A 4.4 kg battery, 138 mm wide and 200 mm long, slides into a robot from the rear. A rail under each long edge carries and guides it.

Datum: the battery's centre line and the top of the base plate.
- The battery must clear a plastic rim that stands 4 mm above the plate at the rear.
- Sheet-metal guard walls stand at 76 mm to either side.
- A stop bar crosses above the rails; its lower edge is 19 mm up.
- The steel plate is 4 mm thick and can be tapped M4 where the rail wants it.
- The battery's hard plastic case, its lower edges rounded to 3 mm, must not be scratched, and has to find its way in when pushed by hand, unseen.
- Length is free up to 270 mm.
- 600 rails a year, left and right together.

A case that slides on its own weight wants a slick, soft partner, so the rail is acetal, sawn from bar and milled in one set-up.

The ledge is 7 mm high, which lifts the battery 3 mm clear of the rim. It is 19.3 mm wide. Outside it a lip 5.7 mm thick rises to 15 mm, 4 mm under the stop bar, and guides the case with 0.8 mm of play on each side. The outer face then lies at 75.5 mm, just inside the guard.

At 240 mm the rail is longer than the battery. Over the last 14 mm the lip opens by 3.5 mm, so a battery offered slightly askew is led in. Both ends flare alike, and the two screw holes are symmetrical: turned end for end, the same part serves left and right. The M4 countersunk heads lie 3 mm below the ledge, where the case can't catch them.

The ledge has a ramp at both ends, from 7 mm down to 1 mm over the last 14 mm. A square end would be a step 3 mm higher than the rim, and a battery that is pushed in resting on the rim, or with its nose down on the plate, would run against it and stop. The case's rounded edge climbs the last millimetre, the ramp stays 3.5 mm clear of the countersinks, and it is milled from above in the same set-up.

The model, in build123d:

```python
"""Battery rail. Lifts the battery over the plastic rim and guides it in from the rear; its outer face is at x = 0."""

from build123d import *

ADD, CUT = Mode.ADD, Mode.SUBTRACT
CLEAR = {3: 3.4, 4: 4.5, 5: 5.5, 6: 6.6, 10: 10.5}
RAIL_W, RAIL_L, RAIL_H, RAIL_FLOOR, RAIL_LEDGE, RAIL_SCREWS = 25, 240, 15, 7, 19.3, [(-15, 95), (-15, -95)]
RAIL_FLARE = (3.5, 14)
RAIL_TOE = 1  # height of the ledge at its ends; the ramps are as long as the flare
RAIL_SINK_D = 15


def slab(xs, ys, zs, mode=ADD):
    with Locations((sum(xs) / 2, sum(ys) / 2, sum(zs) / 2)):
        Box(abs(xs[1] - xs[0]), abs(ys[1] - ys[0]), abs(zs[1] - zs[0]), mode=mode)


def rail_flank():
    """The line along which a rail guides the battery; it flares at both ends."""
    x, y, (out, back) = RAIL_LEDGE - RAIL_W, RAIL_L / 2, RAIL_FLARE
    return [(x + out, -y), (x, back - y), (x, y - back), (x + out, y)]


def ledge_outline():
    """The ledge from the side; a ramp at each end lifts the battery onto it."""
    y, back = RAIL_L / 2, RAIL_FLARE[1]
    return [(-y, 0), (y, 0), (y, RAIL_TOE), (y - back, RAIL_FLOOR), (back - y, RAIL_FLOOR), (-y, RAIL_TOE)]


with BuildPart() as part:
    slab((-RAIL_W, 0), (-RAIL_L / 2, RAIL_L / 2), (0, RAIL_H))
    with BuildSketch():
        Polygon(*rail_flank(), (-RAIL_W, RAIL_L / 2), (-RAIL_W, -RAIL_L / 2), align=None)
    extrude(amount=RAIL_H, mode=CUT)  # leaves the lip
    with BuildSketch(Plane.YZ):
        Polygon(*ledge_outline(), align=None)
    extrude(amount=-RAIL_W)
    with Locations(*[(x, y, RAIL_FLOOR) for x, y in RAIL_SCREWS]):
        CounterSinkHole(CLEAR[4] / 2, RAIL_SINK_D / 2, RAIL_FLOOR, 90)  # ISO 10642 M4

result = part.part
```
